The search windings of a pipe tracker ride on a boom ahead of an underwater vehicle. In front of them goes a bar that meets obstacles first and ties the boom's two rails together.

- The rails are 40 mm square tubes, 860 mm apart between centres. The bar lies crosswise under them, held by one upright M12 nylon bolt through each.
- Two fenders hang from it on 10 mm cords, 655 mm to each side of the middle.
- It takes a 300 N push from ahead at any point, its ends included.
- The windings are just behind it and sense metal, so it may contain none.
- Seawater, to 600 m; it must flood freely.
- Number: 12 a year.

No metal and plain sawing point to laminate tube. I take 40 mm square with a 3 mm wall, which is open at its ends and so floods by itself.

It is 1,600 mm long, which leaves 145 mm beyond each fender's cord. A push at the end then acts 370 mm outside the rail: 300 × 0.37 = 111 N·m, or about 23 MPa in the tube. A longer bar would guard more of the windings' width, but load tube and bolts more.

The two bolt holes are 13 mm and stand 430 mm from the middle. They go through top and bottom, near the neutral axis for a push from ahead, and so cost little strength. In the bottom wall each is opened to 18 mm. A sleeve goes in there and stands on the inside of the top wall, so the bolt clamps the sleeve and doesn't crush the thin tube.

The model, in build123d:

```python
"""Bumper."""

from build123d import *

SIDES = (-1, 1)  # starboard, port
CLEAR = {3: 3.4, 4: 4.5, 5: 5.5, 6: 6.6, 8: 9, 10: 11, 12: 13}
HALF_WIDTH = 410
DECK_BEAM_L = 760
DECK_BOLTS = (205, 345)
TUBE, TUBE_WALL, TUBE_R = 40, 3, 3
SLEEVE_HOLE = 18  # through one wall at each bolt
PIVOT_HOLE = 22  # at the foot of a brace one sleeve runs through brace and rail and takes the shear; its bolt only keeps it in
RAIL_Y = HALF_WIDTH + TUBE / 2
RAIL_X = (-285, 1935)
RAIL_BOLT = -245
BRACE_FOOT = 1385
BRACE_BOLTS = (1275, 1740)
BRACE_ENDS = (-45, 1800)
HANGER_X = 475
HANGER_BOLT = 55
COIL_X = 1380
COIL_PITCH = 650
COIL_BOLT_X = 457
COIL_BOLT_Y, BAR_L, BUMPER_X, BUMPER_L = 130, 1860, 1910, 1600
X, Y, Z = Vector(1, 0, 0), Vector(0, 1, 0), Vector(0, 0, 1)
DOWN = (Align.CENTER, Align.CENTER, Align.MAX)


def facing(point, z=Z, x=None):
    """A place whose z points that way."""
    return Location(Plane(origin=point, x_dir=x or (Y if abs(Vector(z).X) > 0.99 else X), z_dir=z))


def drill(places, d, depth):
    with Locations(*places):
        Cylinder(d / 2, depth, align=DOWN, mode=Mode.SUBTRACT)


def box_section(w, h, wall, r):
    with BuildSketch() as tube:
        RectangleRounded(w, h, r)
        RectangleRounded(w - 2 * wall, h - 2 * wall, r - wall, mode=Mode.SUBTRACT) if r > wall else Rectangle(w - 2 * wall, h - 2 * wall, mode=Mode.SUBTRACT)
    return tube.sketch


BAR_BOLTS = [c * COIL_PITCH + s * COIL_BOLT_Y for c in (-1, 0, 1) for s in SIDES]
BAR_X = (COIL_X - COIL_BOLT_X, COIL_X + COIL_BOLT_X)
TUBES = {"Boom rail": (RAIL_X, (RAIL_BOLT,), (HANGER_X - HANGER_BOLT, HANGER_X + HANGER_BOLT, *BAR_X, BUMPER_X)), "Brace": (BRACE_ENDS, BRACE_BOLTS, ()),
         "Cross bar": ((-BAR_L / 2, BAR_L / 2), (), (-RAIL_Y, RAIL_Y, *BAR_BOLTS)), "Bumper": ((-BUMPER_L / 2, BUMPER_L / 2), (), (-RAIL_Y, RAIL_Y)),
         "Deck beam": ((-DECK_BEAM_L / 2, DECK_BEAM_L / 2), (), [s * y for y in DECK_BOLTS for s in SIDES])}
PINNED = {"Boom rail": BRACE_FOOT, "Brace": 0}


def sleeve_mouths(tube):
    return [facing(X * x + way * TUBE / 2, way) for holes, way in zip(TUBES[tube][1:], (Y, -Z)) for x in holes]


tube = "Bumper"

start, end = TUBES[tube][0]
with BuildPart() as p:
    extrude(Plane.YZ.offset(start) * box_section(TUBE, TUBE, TUBE_WALL, TUBE_R), end - start, dir=X)
    drill(sleeve_mouths(tube), CLEAR[12], TUBE)
    drill(sleeve_mouths(tube), SLEEVE_HOLE, TUBE_WALL)
    if tube in PINNED:
        drill([facing((PINNED[tube], TUBE / 2, 0), Y)], PIVOT_HOLE, TUBE)

result = p.part
```
